When the line is empty, the pointer of a dial pressure gauge must come to rest against a fixed stop on the dial, which is 0.5 mm aluminium with a 1.2 mm hole for it, 13.95 mm from the pointer's axis. At rest the pointer's centreline passes 1.15 mm from the hole's centre; the pointer is 0.9 mm wide there and moves between 2.0 and 2.3 mm ahead of the dial's face, with 0.15 mm of end play either way, while the window is 4.5 mm ahead of the face. A hairspring holds the pointer on the stop with 0.04 N·mm, and it can land with a knock when pressure drops suddenly. Near 130% of full scale the pointer's other edge meets the same stop, pushed by the Bourdon tube, whose tip acts on a 3.9 mm lever geared 9 to 1 to the pointer; 200,000 a year.

The resting position fixes the pin's diameter: 1.15 mm less half the pointer's width, 0.45 mm, leaves a radius of 0.7 mm, so the pin is 1.4 mm thick.

Its top is 3.4 mm ahead of the dial. That is 1.1 mm beyond the pointer's front, so end play cannot let the pointer ride over it, and it leaves 1.1 mm to the window.

The spring's force is tiny, 0.04 / 13.9 = 0.003 N. The tube's push past full scale is small too: the movement divides it by 9 x 13.9 / 3.9 = 32, so even 10 N at the tube's tip puts only 0.3 N on the pin, 2.15 mm ahead of the dial, and 0.3 x 2.15 / 0.13 = 5 MPa in the neck. What matters is that knocks do not loosen the pin in thin aluminium. A shoulder of 2.4 x 0.5 mm therefore bears on the dial's face, 1.5 mm clear of the pointer, and the 1.1 mm neck is staked behind the dial to a 1.7 mm head. The two grip the sheet between them.

The pin is cold headed in brass, which suits a small stepped part at 200,000 a year, and nickel plated.

CAD program (FreeCAD, mm):

```python
"""Stop pin, drawn as staked. z runs forward from the back of the staked head; the dial's face is at z = 0.8."""

import FreeCAD as App
import Part
from FreeCAD import Vector

RIVET_HOLE = 1.2
DIAL_T = 0.5
STOP_D = 1.4
STAKE_H = 0.3
STAKE_PLAY = 0.1
STOP_PIN = [(1.7, STAKE_H), (RIVET_HOLE - STAKE_PLAY, DIAL_T), (2.4, 0.5), (STOP_D, 2.9)]
steps = STOP_PIN
edge = 0.2

cylinders = []
z = 0
for diameter, length in steps:
    cylinders.append(Part.makeCylinder(diameter / 2, length, Vector(0, 0, z)))
    z += length
piece = cylinders[0].multiFuse(cylinders[1:]).removeSplitter()

rims = [
    e for e in piece.Edges
    if isinstance(e.Curve, Part.Circle)
    and (abs(e.CenterOfMass.z) < 1e-4 or abs(e.CenterOfMass.z - z) < 1e-4)
]
piece = piece.makeChamfer(edge, rims)

result = piece
Part.show(result)
```
